The lower half of a suction fan's housing, which also carries the motor. Origin: the fan's axis, at floor level, z up.

Three screw bosses of the chassis end at z = 37.5, at (-33, 20), (-27, -30) and (45, 12); 2.6 mm screws pass through both halves. The motor hangs below with its face at z = 37.5: 32 mm diameter, a 6.4 mm nose, two M3 holes at (0, ±8.5). The impeller, 54 mm across, turns anticlockwise seen from above, its underside at z = 40.3; within a radius of 11.6 mm it is domed to z = 42.5, over the 2.4 mm high heads of the motor's screws.

The upper half stands on this part at z = 39.5, with its ceiling at 48.2. Its air space is a 31 mm arc about x = -1.5 that widens to x = 38.5, then runs straight to y = 48 between x = 20 and 38.5. Air must leave downward there, above a chassis floor at z = 12.

Flow is 3.7 l/s at 450 Pa. 50,000 a year.

Height is the difficulty here. Between this part's top and the ceiling there are only 8.7 mm, so the outlet would measure 18.5 x 8.7 mm and the air would rush through at 23 m/s. That is 320 Pa of dynamic pressure, most of what the fan makes. I therefore sink a trough 8 mm deep beside the impeller. The outlet section grows to 18.5 x 16.7 = 309 mm², and the speed falls to 12 m/s.

The trough starts at a radius of 28.5 mm, just outside the impeller, and leaves the middle free for the motor. The motor's nose centres it in a 6.5 mm hole; a shallow ring, 32.4 mm inside and 3 mm deep, only guides the can there. At the end of the trough a spout turns the air down to z = 25.5.

It is moulded in ABS. Trough, ring and spout all open up or down, so the mould needs no slide. The 2 mm flange reaches 2.7 mm past the air space, under the upper half's walls, and three ears take the screws.

The part in FreeCAD (millimetres):

```python
"""Scroll base."""

import FreeCAD as App
import Part
from FreeCAD import Vector
import math

WALL = 2
DRAFT = 1
SKIN_DRAFT = 0.6  # the spout narrows downward by this, inside and out
CLEAR_D = 2.9
MOTOR_HOLES = 17
FAN_MOTOR_D = 32
SCROLL_Z = 37.5
SCROLL_WALL = 1.8
SCROLL_COVE, SPOUT_ROUND, SCROLL_FLANGE, TROUGH_WALL = SCROLL_WALL / 2, 1.5, 2.7, 1.6
SCROLL_EARS = [(-33, 20), (-27, -30), (45, 12)]
SPOUT, SPOUT_Z = (20, 38.5, 30, 48), SCROLL_Z - 12
TROUGH_R, TROUGH_Z = 28.5, SCROLL_Z - 6  # the volute deepens round the impeller, to 310 mm2 at its end
IMPELLER_R = 27
VOLUTE_R, VOLUTE_AT = IMPELLER_R + 4, -1.5  # its first half turn
SIDES = (1, -1)


def tan(degrees):
    return math.tan(math.radians(degrees))


def outline(sides, z):
    """A closed wire at z. A side is a line through two points, or an arc through three."""
    edges = []
    for side in sides:
        points = [Vector(x, y, z) for x, y in side]
        edges.append(Part.Arc(*points).toShape() if len(points) == 3 else Part.makeLine(*points))
    return Part.Wire(edges)


def prism(sides, z0, z1):
    return Part.Face(outline(sides, z0)).extrude(Vector(0, 0, z1 - z0))


def loft(sides0, z0, sides1, z1):
    return Part.makeLoft([outline(sides0, z0), outline(sides1, z1)], True, True)


def span(x0, x1, y0, y1, r):
    """A rectangle with round corners."""
    k = r * (1 - math.sqrt(0.5))
    return [
        ((x1, y0 + r), (x1, y1 - r)),
        ((x1, y1 - r), (x1 - k, y1 - k), (x1 - r, y1)),
        ((x1 - r, y1), (x0 + r, y1)),
        ((x0 + r, y1), (x0 + k, y1 - k), (x0, y1 - r)),
        ((x0, y1 - r), (x0, y0 + r)),
        ((x0, y0 + r), (x0 + k, y0 + k), (x0 + r, y0)),
        ((x0 + r, y0), (x1 - r, y0)),
        ((x1 - r, y0), (x1 - k, y0 + k), (x1, y0 + r)),
    ]


def slot(a, b, w):
    """A slot w wide between the centres a and b."""
    length = math.dist(a, b)
    u, v = (b[0] - a[0]) / length * w / 2, (b[1] - a[1]) / length * w / 2
    a0, a1 = (a[0] + v, a[1] - u), (a[0] - v, a[1] + u)
    b0, b1 = (b[0] + v, b[1] - u), (b[0] - v, b[1] + u)
    return [
        (a0, b0),
        (b0, (b[0] + u, b[1] + v), b1),
        (b1, a1),
        (a1, (a[0] - u, a[1] - v), a0),
    ]


def holes(d, spots, z0, z1):
    return [Part.makeCylinder(d / 2, z1 - z0, Vector(x, y, z0)) for x, y in spots]


CENTRE = [(0, 0)]
MOTOR_SCREWS = [(0, side * MOTOR_HOLES / 2) for side in SIDES]


def spout_end(grow):
    """The spout's far end, from the start of its outer side round to its inner side."""
    x0, x1, end, r = SPOUT[0] - grow, SPOUT[1] + grow, SPOUT[3] + grow, SPOUT_ROUND + grow
    return [((x1, 0), (x1, end - r))] + span(x0, x1, 0, end, r)[1:4]


def half_turn(grow):
    """The volute's second half turn, which ends at the spout."""
    x1, back = SPOUT[1] + grow, VOLUTE_AT - VOLUTE_R - grow
    return ((back, 0), ((back + x1) / 2, (back - x1) / 2), (x1, 0))


def tongue(grow):
    x0 = SPOUT[0] - grow
    return (x0, math.sqrt((VOLUTE_R + grow) ** 2 - (x0 - VOLUTE_AT) ** 2))


def volute(grow=0):
    """The scroll's plan: two half turns that widen toward the spout."""
    small, small_at = VOLUTE_R + grow, VOLUTE_AT
    sides = spout_end(grow)
    return sides + [
        (sides[-1][-1], tongue(grow)),
        (tongue(grow), (small_at, small), (small_at - small, 0)),
        half_turn(grow),
    ]


def trough(grow=0):
    """The deep part of the volute, beside the impeller: from the far side round to the spout."""
    x0, inner, back = SPOUT[0] - grow, TROUGH_R - grow, VOLUTE_AT - VOLUTE_R - grow
    r = SPOUT_ROUND + grow
    cx = x0 + r
    cy = math.sqrt((inner + r) ** 2 - cx**2)
    turn = math.atan2(cy, cx)
    touch = (inner * math.cos(turn), inner * math.sin(turn))
    sides = spout_end(grow)
    return sides + [
        (sides[-1][-1], (x0, cy)),
        ((x0, cy), (cx - r * math.cos(turn / 2), cy - r * math.sin(turn / 2)), touch),
        (touch, (0, -inner), (-inner, 0)),
        ((-inner, 0), ((back - inner) / 2, (-back - inner) / 2), (back, 0)),
        half_turn(grow),
    ]


def trough_skin():
    """The outside of the trough."""
    low = TROUGH_Z - TROUGH_WALL
    narrow = (SCROLL_Z - low) * tan(DRAFT)
    solid = loft(trough(TROUGH_WALL - narrow), low, trough(TROUGH_WALL), SCROLL_Z)
    rim = [e for e in solid.Edges if e.BoundBox.ZMax < low + 0.01]
    return solid.makeFillet(SCROLL_COVE + TROUGH_WALL, rim)


def trough_hollow():
    """The inside of the trough, with a sharp corner at the tongue."""
    top = SCROLL_Z + WALL
    h = top - TROUGH_Z
    narrow = h * tan(DRAFT)

    def plan(grow):
        x0, back = SPOUT[0] - grow, VOLUTE_AT - VOLUTE_R - grow
        sides = spout_end(grow)
        return sides + [(sides[-1][-1], (x0, 0)), ((x0, 0), (back, 0)), half_turn(grow)]

    solid = loft(plan(-narrow), TROUGH_Z, plan(0), top)
    core = Part.makeCone(TROUGH_R + narrow, TROUGH_R, h, Vector(0, 0, TROUGH_Z))
    core.rotate(Vector(0, 0, 0), Vector(0, 0, 1), 90)
    back = VOLUTE_AT - VOLUTE_R
    r = (-back - TROUGH_R) / 2
    far_end = Part.makeCone(
        r - narrow, r, h, Vector((back - TROUGH_R) / 2, 0, TROUGH_Z), Vector(0, 0, 1), 180
    )
    solid = solid.cut(core).fuse(far_end).removeSplitter()
    rim = [e for e in solid.Edges if e.BoundBox.ZMax < TROUGH_Z + 0.01]
    return solid.makeFillet(SCROLL_COVE, rim)


def spout(grow, y0):
    """The spout's skin or bore, from the trough down."""
    x0, x1, _, y1 = SPOUT
    top = TROUGH_Z + SCROLL_COVE
    t = (top - SPOUT_Z) * tan(SKIN_DRAFT)
    small = grow - t
    return loft(
        span(x0 - small, x1 + small, y0 + t, y1 + small, SPOUT_ROUND + small), SPOUT_Z,
        span(x0 - grow, x1 + grow, y0, y1 + grow, SPOUT_ROUND + grow), top,
    )


def scroll_ears():
    return [slot((0.8 * x, 0.8 * y), (x, y), 7) for x, y in SCROLL_EARS]


def inside_corners(part):
    """The edges round the trough and the motor's ring, and the flange's corners at its ears and tongue."""
    found = []
    for face in part.Faces:
        if abs(face.BoundBox.ZMin - SCROLL_Z) < 0.01 and abs(face.BoundBox.ZMax - SCROLL_Z) < 0.01:
            rim = face.OuterWire
            for wire in face.Wires:
                if not wire.isSame(rim):
                    found += wire.Edges
    corner = tongue(SCROLL_FLANGE)
    for edge in part.Edges:
        middle = edge.CenterOfMass
        if abs(middle.z - SCROLL_Z - WALL / 2) > 0.01:
            continue
        spot = (middle.x, middle.y)
        if math.dist(spot, corner) < 0.1 or any(4 < math.dist(spot, ear) < 7 for ear in SCROLL_EARS):
            found.append(edge)
    return found


def make_scroll_base():
    y0 = SPOUT[2]
    top = SCROLL_Z + WALL
    flange = prism(volute(SCROLL_FLANGE), SCROLL_Z, top)
    ears = [prism(ear, SCROLL_Z, top) for ear in scroll_ears()]
    ring = Part.makeCylinder((FAN_MOTOR_D + 3.2) / 2, 3, Vector(0, 0, SCROLL_Z - 3))
    base = flange.multiFuse(ears + [trough_skin(), ring]).removeSplitter()
    base = base.makeFillet(SCROLL_COVE, inside_corners(base))
    base = base.fuse(spout(1.3, y0 - 1.5)).removeSplitter()
    base = base.cut(trough_hollow())
    base = base.cut(spout(-0.3, y0))
    cuts = holes(FAN_MOTOR_D + 0.4, CENTRE, SCROLL_Z - 3, SCROLL_Z)
    cuts += holes(6.5, CENTRE, SCROLL_Z, top)
    cuts += holes(3.2, MOTOR_SCREWS, SCROLL_Z, top)
    cuts += holes(CLEAR_D, SCROLL_EARS, SCROLL_Z, top)
    for hole in cuts:
        base = base.cut(hole)
    return base.removeSplitter()


result = make_scroll_base()
Part.show(result)
```
